- Keeps mains parts from touching or arcing to the earthed steel cover of a power supply.
- Datum: x from the case's left side, y from its front, z from the cover's outer face.
- The cover is a U with inner faces at x 2.1, x 84.3 and z 1.0. Its rear grille stands at y 195.9.
- Three tapped collars, 4 mm across, stand in from its walls at y, z: left (130, 8); right (122, 8) and (170, 8).
- A circuit board lies across the case from z 30.4. The tallest part on it comes down to z 2.9.
- A latch foot on the left wall ends at y 71 and spans z 27-37.
- Earthing clips hook through the cover up to y 63.
- Flame-retardant; 50,000 a year.

There is only 1.9 mm between the tallest part and the cover, so the insulation has to be thin: polycarbonate film, V0 grade, 0.4 mm. That leaves 1.5 mm of air. It comes self-adhesive, is cut with a steel-rule die and has its sides folded over a warm form, which is cheap and needs no mould.

The liner is a single U, so there is no seam along the corners where a spark could find the steel. Its sides rise to z 29.5, just short of the board. It runs from y 68, behind the clips' hooks, to y 192, short of the grille.

Three 5 mm holes clear the collars with 0.5 mm all round. The front left corner is notched above z 25 and back to y 73, so the film stays 2 mm away from the latch's foot and can't be caught by it when the cover slides on.

CAD program (FreeCAD, mm):

```python
"""Cover liner."""

import FreeCAD as App
import Part
from FreeCAD import Vector

W = 86.4
H = 40
T, R = 1.0, 1.0  # thickness of the case's sheet; inside radius of the bends
FIT = 0.1
LEFT_SCREWS, RIGHT_SCREWS = [(130, 8)], [(122, 8), (170, 8)]  # y, z of the cover's collars
LATCH_Z = 32
LATCH_W = 10
LATCH_END = 71
FILM, LINER_Y, LINER_WALL, LINER_NOTCH = 0.4, (68, 192), 29.5, 2  # insulating liners

left, right, floor = 2 * T + FIT, W - 2 * T - FIT, T
length, height = LINER_Y[1] - LINER_Y[0], LINER_WALL - floor


def rounded_block(x1, x2, z, radius):
    """Block along y with its two long bottom edges rounded."""
    block = Part.makeBox(x2 - x1, length, height, Vector(x1, LINER_Y[0], z))
    edges = [e for e in block.Edges if e.BoundBox.YLength > 1 and e.BoundBox.ZMax < z + 0.1]
    return block.makeFillet(radius, edges)


inside = rounded_block(left + FILM, right - FILM, floor + FILM, R)
liner = rounded_block(left, right, floor, R + FILM).cut(inside)

for x, screws in [(left, LEFT_SCREWS), (right, RIGHT_SCREWS)]:
    for y, z in screws:
        liner = liner.cut(Part.makeCylinder(2.5, 2, Vector(x - 1, y, z), Vector(1, 0, 0)))

# clear of the latch's foot
notch_z = LATCH_Z - LATCH_W / 2 - LINER_NOTCH
notch = Part.makeBox(W / 2, LATCH_END + LINER_NOTCH, H - notch_z, Vector(0, 0, notch_z))
notch = notch.makeFillet(1, [e for e in notch.Edges if e.BoundBox.XLength > 1])

result = liner.cut(notch)
Part.show(result)
```
